Where a robot's link arm hangs on its shoulder drive, a round opening gives access to the drive's screws. This part closes it on the outside, against coolant and knocks. The opening is 212 mm across, in a flat face that lies in a 252 mm pocket. Four M6 threads are on a 229 mm circle, at 70, 145, 215 and 290 degrees from the direction of the elbow. A foam gasket lies on the face. The part moves with the arm at up to 175 deg/s and comes off only for service. Expect 50 a year.

It is round, made in small numbers and carried by a moving arm, so I turn it from 6061-T6 aluminium. A casting would need a pattern for a shape that a lathe makes directly.

The cap is 246 mm across, which leaves 3 mm to the pocket's wall, and 24 mm high. Its back is hollowed to 190 mm across and 18 mm deep. That leaves a 6 mm crown and takes off about 1.4 kg. The solid rim left round the hollow is 28 mm wide; it presses the gasket and has room for the screws.

Each screw head sits in an 11 mm counterbore on 8 mm of metal, so nothing stands proud to catch on a machine. A 12 by 12 mm chamfer round the front lets knocks glance off. The cap is tumbled and painted.

The model, in CadQuery:

```python
"""Shoulder cap."""

import math
import cadquery as cq

CLEARANCE = {3: 3.4, 4: 4.5, 5: 5.5, 6: 6.6, 8: 9, 10: 11, 12: 13.5, 16: 17.5}
COUNTERBORE = {3: 6.5, 4: 8, 5: 10, 6: 11, 8: 15, 10: 18, 12: 20, 16: 26}


def polar(r, angle, about=(0, 0)):
    return about[0] + r * math.cos(math.radians(angle)), about[1] + r * math.sin(math.radians(angle))


mouth = 212
cap = 246

cap_holes = [polar((mouth + cap) / 4, angle) for angle in (70, 145, 215, 290)]

r, spigot = cap / 2, mouth / 2 - 3
cap_profile = [(0, 18), (spigot - 12, 18), (spigot - 8, 14), (spigot - 8, 0), (r, 0), (r, 12), (r - 12, 24), (0, 24)]

result = (
    cq.Workplane("XZ")
    .polyline(cap_profile)
    .close()
    .revolve(360, (0, 0, 0), (0, 1, 0))
    .copyWorkplane(cq.Workplane("XY", origin=(0, 0, 24)))
    .pushPoints(cap_holes)
    .cboreHole(CLEARANCE[6], COUNTERBORE[6], 16)
)
```
